Front half of a toy robot's gearbox. Datum: mid-plane x0, seam y0 (this half is −y), floor z0; places (x,z), mm.

- Rear half: screws Ø2.3, dowels Ø3.6 standing 1 proud, at (±7.5,44), (−12.9,91.5), (18.2,126), (−12.9,143).
- Vertical shafts on the seam: post Ø3, x0, z23–99; lay shaft Ø2, x10.5, z85.5–145; spindle Ø2, x0, z139–157.
- Motor: Ø20.1, flats 15.1, z110–135; end bosses Ø6.15 below, Ø10 above; terminal block 8.5 wide on the −x flat, z130–135.
- Lay shaft's foot plate: z85.8–87.4, front edge y−1.8.
- Shafts along y: Ø2 at (10.5,81.5), (5.3,72.4), ending at y−7.7; journal Ø8 at (−7.1,75).
- Wheels Ø17; on the journal Ø20.
- The journal is the end of an acetal clutch cup Ø10, shoulder y−7.4; it carries a crank Ø17, y−10.6 to −12.6.
- Slider: y−12.9 to −15.5, stroke 11.4, vertical slots 5 wide at x0.
- Boards: back y−15.7, screws (0,62.3), (0,90); back y−16, screws (0,139), (0,151).
- Slip rings Ø7, z151–160; above them the propeller's stem Ø7, out through the top; wipers from (−13,153.1), (13,158.1).
- Arm lever: sweeps R13.6 round (35,103).
- Journal torque 0.24 N·m.
- Greased; 300,000 yearly.

Nearly every shaft ends here, so the housing itself serves as the bearings. PA6 suits greased steel shafts and the acetal journal, and moulding puts its bores in one piece.

Vertical shafts lie in half-round bearings on the seam with 0.2 mm play, so each can be laid in from the front. Gear bearings sit 0.04 mm nearer their mates, because teeth push shafts apart. The axles along y enter bosses with funnelled mouths, which find them as the half closes. The journal runs in an 8.2 mm bore.

The two halves may shrink by different amounts. Only the dowel at (−12.9, 91.5), nearest the gears, has a round socket. The other four sockets are slots, 0.4 mm longer than wide, that point at it.

Two studs guide the slider and carry the lower board, which stands 0.2 mm in front of the slider and keeps it on. Short ribs back the slider. The 1.5 mm wall is hollowed to R14.4 beside the arm's lever, which it clears by 0.8 mm.

The part in FreeCAD (millimetres):

```python
"""Gearbox front."""

import math
import FreeCAD as App
import Part
from FreeCAD import Vector

FRONT = -1
BOTH = (-1, 1)
CORE_DRAFT = 0.6
SHUT_OFF = 3.5  # degrees, on the edges of openings, where the mould's halves shut on each other
PILOT_D, CLEAR_D, POST_D = 1.9, 2.6, 4.6
SPIGOT = 1  # the dowels enter their sockets so far
SHOULDER = (35, 103)
ARM_FORK_R = 13.6
FORK_CLEAR = 0.8
MODULE = 0.5
PINION = 10
WHEEL = 32
LAST_MODULE, LAST_PINION, LAST_WHEEL = 0.7, 9, 27  # the stage that turns the crank
CENTRES, LAST_CENTRES = MODULE * (PINION + WHEEL) / 2, LAST_MODULE * (LAST_PINION + LAST_WHEEL) / 2
SHAFT_D = 2
RUN = 0.12
LEAD_IN = 0.6
THRUST_PLAY = 0.2
SPLIT_RUN, BIAS = 0.2, 0.04  # the play of a split bearing; each lies BIAS nearer its mate, for the teeth push the shafts apart
LONG_PINION = 8
THIRD_PINION = 4.2
MOTOR_Z = 110  # the 130 motor's front face
MOTOR_D = 20.1
MOTOR_FLATS = 15.1
MOTOR_LONG = 25
MOTOR_CAP = 5
MOTOR_NOSE, MOTOR_TAIL, MOTOR_BLOCK = (6.15, 1.7), (10, 2.3), (8.5, 1.4)
LONG_GEAR_Z = 95.5
TOP_GEAR_Z = 140.3
SPINDLE_Z = 138.7
POST_SHAFT_D = 3
CROWN_AT = (CENTRES, 81.5)
THIRD_ANGLE, CRANK_ANGLE = 240, 168  # from each shaft to the next
THIRD_AT = (CROWN_AT[0] + CENTRES * math.cos(math.radians(THIRD_ANGLE)), CROWN_AT[1] + CENTRES * math.sin(math.radians(THIRD_ANGLE)))
CRANK_AT = (THIRD_AT[0] + LAST_CENTRES * math.cos(math.radians(CRANK_ANGLE)), THIRD_AT[1] + LAST_CENTRES * math.sin(math.radians(CRANK_ANGLE)))
CROWN_BACK_Y = -4.8
THIRD_Y, GEAR_AXLE_LONG, AXLE_SPARE = 6, 18, 0.8  # AXLE_SPARE takes the length tolerance of an ISO 2338 pin
AXLE_PLAY = 0.12  # of each gear axle in the front half
CRANK_WHEEL_Y = 2
DOG_D = 10
DOG_T = 1.2
CUP_FLOOR_T = 1.4
JOURNAL_D = 8
CLUTCH_SPRING_LONG = 6.8
CUP_FLOOR_Y = CRANK_WHEEL_Y - DOG_T - CLUTCH_SPRING_LONG
BOX_WALL, BOX_DEEP, NOSE_DEEP, TURRET_DEEP, NOSE_Z, NOSE_BEARING = 1.5, 8.8, 3.5, 5.5, 39.5, 2.5
ROOM_RIGHT, SHELF_Z = 19.4, 85.7
GEAR_ROOM = [(-5.5, 60.5), (5.5, 60.5), (10.6, 64.9), (ROOM_RIGHT, 75), (ROOM_RIGHT, 104.5), (14.2, 104.5), (14.2, 108.4), (-8.9, 108.4), (-8.9, 85.5), (-11.4, 85.5), (-17.5, 79.4), (-17.5, 70.7), (-11.4, 64.6)]
BOX_OUTLINE = [*GEAR_ROOM[:6], (14.2, 145.5), (-8.9, 145.5), (-8.9, 138.6), (-7.6, 137), (-7.6, 110), *GEAR_ROOM[7:]]
TURRET_LOW, TURRET_TOP = 147, 160.8
BOX_SCREWS = [(-7.5, 44), (7.5, 44), (-12.9, 91.5), (18.2, 126), (-12.9, 143)]
FRONT_LUG_T = 2.6
LUG_D = 5.4
DOWEL_D = 3.6
DATUM_DOWEL, DOWEL_PLAY, DOWEL_SLOT = BOX_SCREWS[2], 0.1, 0.4  # the dowel nearest the gears has a round socket; the others' sockets are slots that point at it, DOWEL_SLOT longer than wide, for the halves shrink by different amounts
FOOT_T = 1.6
FOOT_FRONT_Y = -1.8
FOOT_Z, GEAR_AXLE_Y = LONG_GEAR_Z - LONG_PINION - FOOT_T - 0.1, BOX_DEEP + BOX_WALL - GEAR_AXLE_LONG
SLIDER_Y = -12.9
SLIDER_T = 2.6
GUIDE_ZS, GUIDE_D = (62.3, 90), 4.8
MAIN_BOARD_Y = -16
MAIN_BOARD_Z = 141
MAIN_HOLES, MAIN_RESTS = [(0, -2), (0, 10)], [(-8, -4), (12, -4)]
CHEST_BOARD_Y = SLIDER_Y - SLIDER_T - 0.2
STEM_D = 7
RING_D = 7
RING_LONG = 3.8
RING_TOP = 160
SPACER_LONG = 1.2
RING_ZS = (RING_TOP - 2 * RING_LONG - SPACER_LONG, RING_TOP - RING_LONG)
WIPER_X = 13
WIPER_BITE = 0.5


def tan(degrees):
    return math.tan(math.radians(degrees))


def oblong(x0, x1, z0, z1):
    return [(x0, z0), (x1, z0), (x1, z1), (x0, z1)]


def moved_in(outline, gaps):
    """The corners of an outline whose edges are each moved in by their gap."""
    edges = list(zip(outline, [*outline[1:], outline[0]]))
    turn = math.copysign(1, sum((b[0] - a[0]) * (b[1] + a[1]) for a, b in edges))
    lines = []
    for (a, b), gap in zip(edges, gaps):
        n = Vector(b[1] - a[1], a[0] - b[0], 0).normalize() * turn
        lines.append((n.x, n.y, n.x * a[0] + n.y * a[1] + gap))
    return [((c * e - f * b) / (a * e - d * b), (a * f - d * c) / (a * e - d * b)) for (a, b, c), (d, e, f) in zip([lines[-1], *lines], lines)]


def grown(outline, by):
    return moved_in(outline, [-by] * len(outline))


def rod(at, y0, y1, d, taper=0):
    """A round along y, d across at y0, that narrows by taper degrees a side."""
    long, way = abs(y1 - y0), math.copysign(1, y1 - y0)
    if taper:
        solid = Part.makeCone(d / 2, d / 2 - long * tan(taper), long)
    else:
        solid = Part.makeCylinder(d / 2, long)
    turn = App.Rotation(Vector(0.6, 0, 0.8), Vector(0.8 * way, 0, -0.6 * way), Vector(0, way, 0), "ZXY")
    solid.Placement = App.Placement(Vector(at[0], y0, at[1]), turn)
    return solid


def upright(x, z0, z1, d):
    """A round along z, with its seam edge turned to the back."""
    return Part.makeCylinder(d / 2, z1 - z0, Vector(x, 0, z0)).rotated(Vector(x, 0, z0), Vector(0, 0, 1), 90)


def ring(outline, y, r=0):
    """The wire of an outline in x and z; r rounds its corners, which must be square."""
    corners = [Vector(x, y, z) for x, z in outline]
    if not r:
        return Part.makePolygon([*corners, corners[0]])
    arcs = []
    for before, at, after in zip([corners[-1], *corners], corners, [*corners[1:], corners[0]]):
        u, v = (before - at).normalize() * r, (after - at).normalize() * r
        arcs.append((at + u, at + (u + v) * (1 - math.sqrt(0.5)), at + v))
    edges = []
    for arc, following in zip(arcs, [*arcs[1:], arcs[0]]):
        edges += [Part.Arc(*arc).toShape(), Part.LineSegment(arc[2], following[0]).toShape()]
    return Part.Wire(edges)


def slab(outline, y0, y1, taper, r=0):
    """An outline in x and z, extruded along y from y0, with corners of radius r."""
    by = abs(y1 - y0) * tan(taper)
    return Part.makeLoft([ring(outline, y0, r), ring(grown(outline, -by), y1, r - by if r else 0)], True, True)


def post(at, top, foot):
    return rod(at, top, foot, POST_D, -CORE_DRAFT)


def pilot(at, mouth, floor):
    return rod(at, mouth, floor, PILOT_D, CORE_DRAFT)


def funnel(at, mouth, way, d, deep=LEAD_IN):
    """The lead-in of a hole along y."""
    return rod(at, mouth, mouth + way * (deep + 0.1), d + 2 * deep, 45)


def slot(at, d, deep):
    """A hole from the seam, d wide, that points at the datum dowel."""
    centre = Vector(at[0], 0, at[1])
    way = (centre - Vector(DATUM_DOWEL[0], 0, DATUM_DOWEL[1])).normalize()
    across, end = way.cross(Vector(0, 1, 0)) * (d / 2), way * (d / 2)
    a, b = centre + way * (DOWEL_SLOT / 2), centre - way * (DOWEL_SLOT / 2)
    edges = [
        Part.Arc(a - across, a + end, a + across),
        Part.LineSegment(a + across, b + across),
        Part.Arc(b + across, b - end, b - across),
        Part.LineSegment(b - across, a - across),
    ]
    return Part.Face(Part.Wire([edge.toShape() for edge in edges])).extrude(Vector(0, FRONT * deep, 0))


MOTOR_TOP = MOTOR_Z + MOTOR_LONG
WIPER_Y = WIPER_BITE - RING_D / 2
WIPERS = [(s * WIPER_X, z + RING_LONG / 2) for s, z in zip(BOTH, RING_ZS)]


def box_body(inset=0):
    """The gearbox's outside: gear case, motor case, nose and the turret for the slip rings."""
    out, past, flat = BOX_WALL - inset, -FRONT * bool(inset), MOTOR_FLATS / 2 + 0.1
    parts = [(BOX_OUTLINE, BOX_DEEP), (oblong(0.2 - flat, flat, MOTOR_Z, MOTOR_TOP + 0.1), MOTOR_D / 2 + 0.1)]
    parts += [(oblong(-NOSE_DEEP, NOSE_DEEP, NOSE_Z + BOX_WALL, 62), NOSE_DEEP), (oblong(-TURRET_DEEP, TURRET_DEEP, 143, TURRET_TOP), TURRET_DEEP)]
    solids = [slab(grown(outline, out), past, FRONT * (deep + out), CORE_DRAFT) for outline, deep in parts]
    return solids[0].fuse(solids[1:]).removeSplitter()


def box_openings():
    """Cuts through the outer wall, from the seam: post, stem, motor terminals, wipers."""
    cuts = [upright(BIAS, 15, 62, POST_SHAFT_D + SPLIT_RUN), upright(0, TURRET_TOP - 1, 200, STEM_D + 0.35)]
    cuts.append(slab(oblong(-13, -7, MOTOR_TOP - MOTOR_CAP - 0.2, MOTOR_TOP + 0.1), FRONT * (MOTOR_BLOCK[0] / 2 + 0.3), -FRONT, -SHUT_OFF))
    cuts += [slab(oblong(x / 3, x / 1.4, z - 2, z + 2), 1, WIPER_Y - 1.2, SHUT_OFF) for x, z in WIPERS]
    return cuts


def lug(at, high, reach=1.5):
    """An ear on the gearbox's wall, for a screw."""
    (x, z), r = at, LUG_D / 2
    ear = slab(oblong(x + math.copysign(r, x), x - math.copysign(r + reach, x), z - r, z + r), 0, FRONT * high, CORE_DRAFT, 2)
    return ear.cut(box_body(BOX_WALL / 2))


def box_half():
    flat, deep = MOTOR_FLATS / 2 + 0.1, FRONT * BOX_DEEP
    rooms = [(GEAR_ROOM, BOX_DEEP), (oblong(-flat, flat, MOTOR_Z - 0.1, MOTOR_TOP + 0.15), MOTOR_D / 2 + 0.1)]
    rooms += [(oblong(flat + 1.3, 14.2, MOTOR_Z + 1.5, TOP_GEAR_Z - 3.2), BOX_DEEP), (oblong(-7.4, flat - 0.5, MOTOR_TOP + 1.6, TOP_GEAR_Z - 1.7), BOX_DEEP)]
    rooms += [(oblong(-8.9, 14.2, TOP_GEAR_Z - THRUST_PLAY, TURRET_LOW - BOX_WALL), BOX_DEEP), (oblong(-TURRET_DEEP, TURRET_DEEP, TURRET_LOW, TURRET_TOP), TURRET_DEEP)]
    rooms += [(oblong(-NOSE_DEEP, NOSE_DEEP, NOSE_Z + NOSE_BEARING, 59), NOSE_DEEP)]
    half = box_body()
    half = half.cut([slab(outline, 0, FRONT * depth, CORE_DRAFT) for outline, depth in rooms]).removeSplitter()
    half = half.fuse(slab(oblong(-9.5, 3.1, SHELF_Z, SHELF_Z + BOX_WALL), deep * 1.05, 0, CORE_DRAFT)).removeSplitter()  # the post's upper bearing
    half = half.fuse([lug(at, FRONT_LUG_T) for at in BOX_SCREWS]).removeSplitter()
    half = half.cut([*box_openings(), rod(SHOULDER, 0, FRONT * 12, 2 * (ARM_FORK_R + FORK_CLEAR), -CORE_DRAFT)]).removeSplitter()  # the wall is relieved for the left arm's fork
    bearings = [(BIAS, 84, 89, POST_SHAFT_D + SPLIT_RUN), (0, MOTOR_Z - 3, MOTOR_Z + 1, MOTOR_NOSE[0] + RUN), (0, MOTOR_TOP - 1, MOTOR_TOP + 2, MOTOR_TAIL[0] + 0.2)]
    bearings += [(BIAS, SPINDLE_Z - 1, TURRET_LOW + 1, SHAFT_D + SPLIT_RUN), (CENTRES - BIAS, 106, TOP_GEAR_Z + 1, SHAFT_D + SPLIT_RUN)]
    return half.cut([upright(*bearing) for bearing in bearings]).removeSplitter()


face, inner = -BOX_DEEP - BOX_WALL, -BOX_DEEP - 0.5
guides, holes = [(0, z) for z in GUIDE_ZS], [(x, MAIN_BOARD_Z + z) for x, z in MAIN_HOLES]
half = box_half()
for at, mouth, d, lead_in in ((CROWN_AT, CROWN_BACK_Y - 0.1, 4.6, LEAD_IN), (THIRD_AT, THIRD_Y - THIRD_PINION - 0.1, 4, 0.5)):
    half = half.fuse(rod(at, mouth, inner, d, -CORE_DRAFT)).removeSplitter()
    half = half.cut([rod(at, GEAR_AXLE_Y - AXLE_SPARE, 3, SHAFT_D + AXLE_PLAY, -CORE_DRAFT), funnel(at, mouth, -1, SHAFT_D + AXLE_PLAY + 0.08, lead_in)]).removeSplitter()
mouth = CUP_FLOOR_Y - CUP_FLOOR_T - THRUST_PLAY  # the clutch cup's shoulder runs on this boss
half = half.fuse(rod(CRANK_AT, mouth, inner, DOG_D + 1.4)).removeSplitter()
half = half.cut([rod(CRANK_AT, -5, -12, JOURNAL_D + SPLIT_RUN), funnel(CRANK_AT, mouth, -1, JOURNAL_D + SPLIT_RUN, 0.3)]).removeSplitter()
half = half.fuse(slab(oblong(ROOM_RIGHT - 1.5, ROOM_RIGHT + 0.5, FOOT_Z, FOOT_Z + FOOT_T), FOOT_FRONT_Y - 0.05, inner, -CORE_DRAFT)).removeSplitter()  # holds the foot bearing in its pocket
for at in guides:  # the slider runs on these, under the chest board
    rib = Part.makeBox(8, inner - SLIDER_Y - 0.1, 1.4, Vector(-4, SLIDER_Y + 0.1, at[1] - 0.7))
    half = half.fuse([rod(at, face + 0.2, CHEST_BOARD_Y, GUIDE_D + 0.05, CORE_DRAFT), rib]).removeSplitter()
half = half.fuse([post(at, MAIN_BOARD_Y, face + 0.5 if at[1] < TURRET_LOW else -TURRET_DEEP - 1) for at in holes]).removeSplitter()
half = half.fuse([rod((x, MAIN_BOARD_Z + z), MAIN_BOARD_Y, face + 0.5, 2.4, -CORE_DRAFT) for x, z in MAIN_RESTS]).removeSplitter()
pilots = [pilot(at, CHEST_BOARD_Y, inner - 0.2) for at in guides]
pilots += [pilot(at, MAIN_BOARD_Y, face if at[1] < TURRET_LOW else -TURRET_DEEP - BOX_WALL) for at in holes]
half = half.cut(pilots).removeSplitter()
for d, deep in ((CLEAR_D, FRONT_LUG_T), (DOWEL_D + DOWEL_PLAY, SPIGOT + 0.1)):  # the screws' holes and the dowels' sockets
    half = half.cut([rod(at, 0, FRONT * deep, d) if at == DATUM_DOWEL else slot(at, d, deep) for at in BOX_SCREWS]).removeSplitter()

result = half
Part.show(result)
```
